- Outer covering of half a current transformer's coil, put on before liquid silicone is cast round it. The silicone must not run in between the turns.
- Coil: 29.1 x 16.5 mm outside, drawn with edge radius 1 mm (the turns' own corners are rounder), ending 33 mm from the middle of each short side of the ring.
- Beyond the coil the core's own tape, 20.7 x 8.1 mm outside, runs on to 27 mm from the middle; past that the steel stays bare.
- The coil's two tails come out through the covering at the middle of the ring's long side, on its outer face, and are soldered to insulated wires there.
- Insulated wires are taped onto the outside, and silicone spacers are stretched over it.
- Copper up to 167 °C.
- The casting leaves 4.5 mm over the copper on the broad faces, of which 4 must be silicone.

Liquid silicone would creep in at the coil's ends first, so the wrap closes down there. It covers the coil, runs down each end face, and continues on the core tape as far as that goes, 27 mm from the middle. That gives 6 mm of stuck overlap and leaves the steel bare. The two tails come out between laps of the tape, which the model doesn't show. A dab of silicone adhesive, of a kind that the casting silicone cures against, closes the gap round them before casting.

The thickness is 0.5 mm throughout, all that the casting can spare on the broad faces. The wrapped coil measures 30.1 x 17.5 mm, drawn with 1.5 mm edge radii; the tape itself follows the turns' rounder corners.

The material is glass cloth tape with a silicone adhesive, class 180, which suits copper at 167 °C. It is taped on by a shuttle, which passes through the ring's window.

The model, in FreeCAD:

```python
"""Wrap."""

import FreeCAD as App
import Part
from FreeCAD import Vector

LENGTH = 340
HEIGHT = 165
WINDOW_L = 279
WINDOW_H = 102
END_W, LIMB_H = (LENGTH - WINDOW_L) / 2, (HEIGHT - WINDOW_H) / 2
CORE_W, CORE_T = 19.1, 6.5
CORE_Y, CORE_Z = (LENGTH - END_W) / 2, (HEIGHT - LIMB_H) / 2
CORE_R = 20
TAPE_T = 0.8
WINDING_T = 4.2
WRAP_T = 0.5
WINDING_R = 1  # corners of the room that the turns fill; the coil's own are rounder
TAPE_END, WINDING_END = 27, 33  # from the middle of each short side
COIL_T = TAPE_T + WINDING_T


def rounded_block(x, y, z, radius):
    """A block centred on the origin, its edges along X rounded."""
    block = Part.makeBox(x, y, z, Vector(-x / 2, -y / 2, -z / 2))
    return block.makeFillet(radius, [e for e in block.Edges if e.BoundBox.XLength > x / 2])


def ring(cover, radius, end):
    """The core's ring grown by cover; only what lies above the height end."""
    half = CORE_T / 2 + cover
    width = CORE_W + 2 * cover
    outer = rounded_block(width, 2 * (CORE_Y + half), 2 * (CORE_Z + half), CORE_R + half)
    inner = rounded_block(width, 2 * (CORE_Y - half), 2 * (CORE_Z - half), CORE_R - half)
    part = outer.cut(inner).removeSplitter().Solids[0]
    # the edges around both flat sides
    part = part.makeFillet(radius, [e for e in part.Edges if abs(e.CenterOfMass.x) > width / 4])
    above = Part.makeBox(LENGTH, LENGTH, HEIGHT, Vector(-LENGTH / 2, -LENGTH / 2, end))
    return part.common(above)


TAPED = ring(TAPE_T, TAPE_T, TAPE_END)
WOUND = ring(COIL_T, WINDING_R, WINDING_END)
WRAPPED = ring(COIL_T + WRAP_T, WINDING_R + WRAP_T, WINDING_END - WRAP_T).fuse(
    ring(TAPE_T + WRAP_T, TAPE_T + WRAP_T, TAPE_END)
).removeSplitter()

wrap = WRAPPED.cut(WOUND).cut(TAPED).removeSplitter()

result = wrap
Part.show(result)
```
